- Needed: the pin on which one side of a robot's ankle pitches, 200 a year.
- Datum: the middle of the ankle, measuring outwards along the pitch axis.
- Ankle cross: a reamed 7.95 mm bore, open to 22.45 mm. The pin is fixed here. Another 8 mm pin crosses the middle at right angles.
- Shin: a PTFE-lined bush, 8.02 mm bore, from 22.5 to 30 mm. The shin's outer face is at 31 mm, and nothing may stand out beyond it.
- Motion: up to 45° one way and 30° the other, at every step.
- Load: 2.2 kN across the pin, through the bush.
- The cross sits between the shin's cheeks, so the pin goes in from outside and has to come out the same way for repair.

The pin is a cantilever: held in the cross, loaded in the middle of the bush 3.8 mm away. I make it 7.98 mm in diameter, which gives a 0.03 mm press in the cross and 0.04 mm of play in the bush.

It is 20 mm long, from 10.5 to 30.5 mm. That leaves 12 mm of grip, fills the bush and ends 0.5 mm under the shin's face.

An M5 thread, 8 mm deep in the outer end, takes a puller screw, since the inner end can't be reached. The press grips with about 280 MPa on 300 mm², which at a friction of 0.12 takes 10 kN to undo. So the puller screw must be of class 12.9, good for 13.8 kN; one of class 8.8 is good for only 8.2 kN. The thread ends at the cross's face, so I check the hollow section there: 2.2 kN x 3.8 mm on 42 mm³ gives about 200 MPa.

42CrMo4 is turned, hardened and ground, because the bush's thin lining needs a hard, smooth shaft. Small chamfers lead both ends in.

CAD program (CadQuery, mm):

```python
"""Pitch pin. z = 0 is its inner end, 10.5 mm out from the middle of the ankle; z points outwards."""

import cadquery as cq

PITCH_PIN_L = 20
PITCH_PIN_D = 7.98  # 8 f7 for the bushes; the roll pin too


def pull_pin(d, length):
    """With an M5 thread in its upper end, to draw it out by."""
    return (
        cq.Workplane("XY")
        .circle(d / 2)
        .extrude(length)
        .faces("<Z or >Z")
        .edges()
        .chamfer(0.3)
        .faces(">Z")
        .workplane(origin=(0, 0, length))
        .hole(5, 8)
    )


result = pull_pin(PITCH_PIN_D, PITCH_PIN_L)
```
